The shoulder motor of our painting robot sticks out of its drum and needs a closed end cap.

Take the drum's end face as z = 0 and its axis as centre. The face is Ø182 outside and Ø152 inside, with eight M5 threads on Ø167. The motor reaches z = 77: an 80 mm square body with plugs on its side up to z = 53, then a Ø52 end. Beside it a bracket with an air jet reaches z = 64 and a radius of 66 mm.

A gasket between the faces closes to 0.8 mm. The room is kept at 2 kPa, and a relief valve opens at 10. Paint mist settles outside and is wiped off with solvent. The cap comes off whenever the motor is serviced. Make it for 300 robots a year.

Pressure hardly loads it: 10 kPa on Ø182 is 260 N, or 32 N a screw. Height and sealing set the shape. The cap is 84 mm high with a 5 mm end, which leaves 2.8 mm beyond the motor.

I sand cast it in A356: light, since it swings with the robot, and cheap to tool for 300 a year. The wall is 5 mm, the side tapers 2 mm in radius for draft, and the outer edge is rounded 9 mm so that paint wipes off.

The threads lie inside the outline, so the screws need a way in. Eight grooves run down the side to seats 10 mm above the joint, and plain M5 × 20 screws do. The wall follows each groove inward as a rib, to about 72 mm from the axis, still clear of bracket and motor. Facing and drilling are the only cuts.

The model, in CadQuery:

```python
"""Drum cover. Here z = 0 is the cover's own joint face, 0.8 mm out from the drum's end face."""

from math import radians, tan
import cadquery as cq

COVER_WALL = 5
SPOT_FACE = 1
GASKET_GAP = 0.8
CLEARANCE = 5.5
HEAD = 8.5  # ISO 4762

DRUM_R = 92.5
DRUM_COVER_HEIGHT = 84
SCREW_CIRCLE = 167
SCREW_COUNT = 8
SCREW_GRIP = 10.8
SCREW_SEAT = SCREW_GRIP - GASKET_GAP + SPOT_FACE
FLUTE_RUN = 14


def flutes(body, height, wall=0):
    """The grooves down a cover's side in which its screws sit; with `wall`, the ribs that back them inside."""
    r = HEAD / 2 + 0.75 + wall + (height + 1 - SCREW_GRIP) * tan(radians(1))
    seat = -2 if wall else SCREW_SEAT
    grooves = (
        cq.Workplane("XY", origin=(0, 0, height + 1))
        .polarArray(SCREW_CIRCLE / 2 + FLUTE_RUN / 2, 0, 360, SCREW_COUNT)
        .slot2D(FLUTE_RUN + 2 * r, 2 * r)
        .extrude(seat - height - 1, taper=1)
    )
    return body.cut(grooves)


def drum_cover_body(wall=0):
    r, height = DRUM_R - 1.6 - wall, DRUM_COVER_HEIGHT - wall
    body = (
        cq.Workplane("XZ")
        .polyline([(0, 0), (r, 0), (r - 2, height), (0, height)])
        .close()
        .revolve(360, (0, 0, 0), (0, 1, 0))
        .edges(">Z")
        .fillet(9 - wall)
    )
    return flutes(body, DRUM_COVER_HEIGHT, wall)


def make_drum_cover():
    """A cover as cast, its body less the same body a wall further in, then drilled for its screws."""
    return (
        drum_cover_body()
        .cut(drum_cover_body(COVER_WALL))
        .copyWorkplane(cq.Workplane("XY", origin=(0, 0, SCREW_SEAT)))
        .polarArray(SCREW_CIRCLE / 2, 0, 360, SCREW_COUNT)
        .cboreHole(CLEARANCE, HEAD + 1, SPOT_FACE)
    )


result = make_drum_cover()
```
